Rotor and output of a small servo motor turn on this part at up to 4,500 rpm with 0.3 N m; a belt pulls 30 N across its front end and 12 N may push along it. Stations run back from the mounting face: an 8 h7 output ends 25 mm ahead, an 8 × 5 mm bearing (inner ring 10.6 mm across) lies at 5.5 to 10.5 mm with a 1 mm snap ring ahead of it, two cores with a 9 mm bore and a flat 4.15 mm off the axis at 16 to 37 mm, a 6 × 5 mm bearing at 46.5 to 51.5 mm, and behind it a resolver sleeve, 13.5 mm long, with a 5 mm bore and a flat at 2.12 mm in line with the cores' flat, clamped by an M4 nut. Make 10,000 a year.

All diameters step down from an 11 mm collar, so I turn the shaft from 420 stainless bar and grind the fits between centre holes in both ends.

The collar stops the front bearing on one side and the cores on the other. Its 0.6 mm chamfer narrows the face to 9.8 mm, so it touches only the bearing's inner ring.

The weakest place under the belt is the snap-ring groove, 7.6 mm across: 30 N × 30.5 mm / 43 mm³ = 21 MPa, which is low for this steel. Both bearing seats are 0.005 mm over size for a light press.

The core seat is 8.92 mm, which leaves a glue line of 0.04 mm on the round and 0.08 mm at the flat, and the flat takes the torque. A second flat on the 4.98 mm tail lies in line with it, so the resolver follows the magnets. The tail's seat starts just inside the rear bearing, so the sleeve clamps against the inner ring. Undercuts clear the ground shoulders.

The part in FreeCAD (millimetres):

```python
"""Shaft, along z: the mounting face is at z = 0 and the output end points to +z, so stations behind the face are negative."""

from math import radians, tan
import FreeCAD as App
import Part
from FreeCAD import Vector

SHAFT_D, SHAFT_END_Z = 7.99, 25
LEAD_IN = 0.3
FRONT_BEARING, REAR_BEARING = (8, 16, 5), (6, 15, 5)  # bore, outside, width
FRONT_BEARING_Z, REAR_BEARING_Z = -10.5, -51.5
SHOULDER_Z = FRONT_BEARING_Z + FRONT_BEARING[2]
SHAFT_RING = (7.6, 1.1, 1)
STACK_Z = -16
SHEETS = 60
SHEET_T = 0.35
STACK_L = SHEETS * SHEET_T
STACK_BACK_Z = STACK_Z - STACK_L
CORE_BORE = 9
CORE_FLAT = 4.15
JOURNAL_FIT, CORE_PLAY = 0.005, 0.08  # k5 in the bearings; a glue line in the cores
SHAFT_FLAT = CORE_FLAT - CORE_PLAY
COLLAR_D = 11
NECK_D = 8
TAIL_D = 4.98
TAIL_FLAT = 2.1
JOURNAL_END_Z = REAR_BEARING_Z + LEAD_IN  # inside the bearing, so that the resolver's sleeve bears on the inner ring
UNDERCUT_W, UNDERCUT_DEPTH = 0.8, 0.15
THREAD_D = 4
THREAD_RELIEF_D = 2.9
TAIL_END_Z, THREAD_FROM_Z, SHAFT_BACK_Z = -63, -64.6, -67.5
SHAFT_CHAMFER = 0.6
FRONT_CENTRE, REAR_CENTRE = (2, 3.8, 5), (1, 1.8, 2)
BACKWARD = App.Rotation(Vector(1, 0, 0), 180)


def slope(angle):
    return tan(radians(angle))


def turned(points):
    """The solid of an outline (r, z) turned about z."""
    outline = Part.makePolygon([Vector(r, 0, z) for r, z in [*points, points[0]]])
    return Part.Face(outline).revolve(Vector(0, 0, 0), Vector(0, 0, 1), 360)


def shaft_steps():
    """The shaft's diameters from the output end to the tail, as (d, from, to)."""
    return [
        (SHAFT_D, SHAFT_END_Z, SHOULDER_Z),
        (FRONT_BEARING[0] + JOURNAL_FIT, SHOULDER_Z, FRONT_BEARING_Z),
        (COLLAR_D, FRONT_BEARING_Z, STACK_Z),
        (CORE_BORE - CORE_PLAY, STACK_Z, STACK_BACK_Z),
        (NECK_D, STACK_BACK_Z, REAR_BEARING_Z + REAR_BEARING[2]),
        (REAR_BEARING[0] + JOURNAL_FIT, REAR_BEARING_Z + REAR_BEARING[2], JOURNAL_END_Z),
        (TAIL_D, JOURNAL_END_Z, TAIL_END_Z),
        (THREAD_D, TAIL_END_Z, SHAFT_BACK_Z)]


def shaft_grooves():
    """The ring's groove, the undercuts at the ground shoulders and the thread's relief, as (d, front, width)."""
    d, w, _ = SHAFT_RING
    steps = shaft_steps()
    return [(d, SHOULDER_Z + w, w), (FRONT_BEARING[0] - 2 * UNDERCUT_DEPTH, FRONT_BEARING_Z + UNDERCUT_W, UNDERCUT_W),
            *[(round(steps[k][0]) - 2 * UNDERCUT_DEPTH, steps[k][1], UNDERCUT_W) for k in (3, 5, 6)],
            (THREAD_RELIEF_D, TAIL_END_Z, TAIL_END_Z - THREAD_FROM_Z)]


def shaft_flats():
    """The flats that drive the cores and the resolver's rotor, as (height, front, back). They lie in line, which clocks the resolver to the magnets."""
    return [(SHAFT_FLAT, STACK_Z, STACK_BACK_Z), (TAIL_FLAT, JOURNAL_END_Z, TAIL_END_Z)]


def centre_hole(drill, mouth, depth):
    """A 60 degree centre hole that runs down from z = 0."""
    return turned([(0, 0), (mouth / 2, 0), (drill / 2, -(mouth - drill) / 2 / slope(30)), (drill / 2, -depth),
                   (0, -depth - drill / 2 / slope(59))])


def rim(solid, d, z):
    circles = [e for e in solid.Edges if isinstance(e.Curve, Part.Circle)]
    return min(circles, key=lambda e: abs(e.Curve.Radius - d / 2) + abs(e.Curve.Center.z - z))


shaft = turned([(0, SHAFT_END_Z), *[(d / 2, z) for d, *ends in shaft_steps() for z in ends], (0, SHAFT_BACK_Z)])
shaft = shaft.makeChamfer(SHAFT_CHAMFER, [rim(shaft, SHAFT_D, SHAFT_END_Z), rim(shaft, COLLAR_D, FRONT_BEARING_Z)])
shaft = shaft.makeChamfer(LEAD_IN, [rim(shaft, d, to) for d, _, to in shaft_steps()[2:-1]])
shaft = shaft.makeChamfer(0.5, [rim(shaft, THREAD_D, SHAFT_BACK_Z)])
for d, front, width in shaft_grooves():
    shaft = shaft.cut(turned([(d / 2, front), (COLLAR_D, front), (COLLAR_D, front - width), (d / 2, front - width)]))
for height, front, back in shaft_flats():
    shaft = shaft.cut(Part.makeBox(COLLAR_D, COLLAR_D, front - back, Vector(height, -COLLAR_D / 2, back)))

front_hole = centre_hole(*FRONT_CENTRE)
front_hole.Placement = App.Placement(Vector(0, 0, SHAFT_END_Z), App.Rotation())
rear_hole = centre_hole(*REAR_CENTRE)
rear_hole.Placement = App.Placement(Vector(0, 0, SHAFT_BACK_Z), BACKWARD)
shaft = shaft.cut(front_hole).cut(rear_hole)

result = shaft.removeSplitter()
Part.show(result)
```
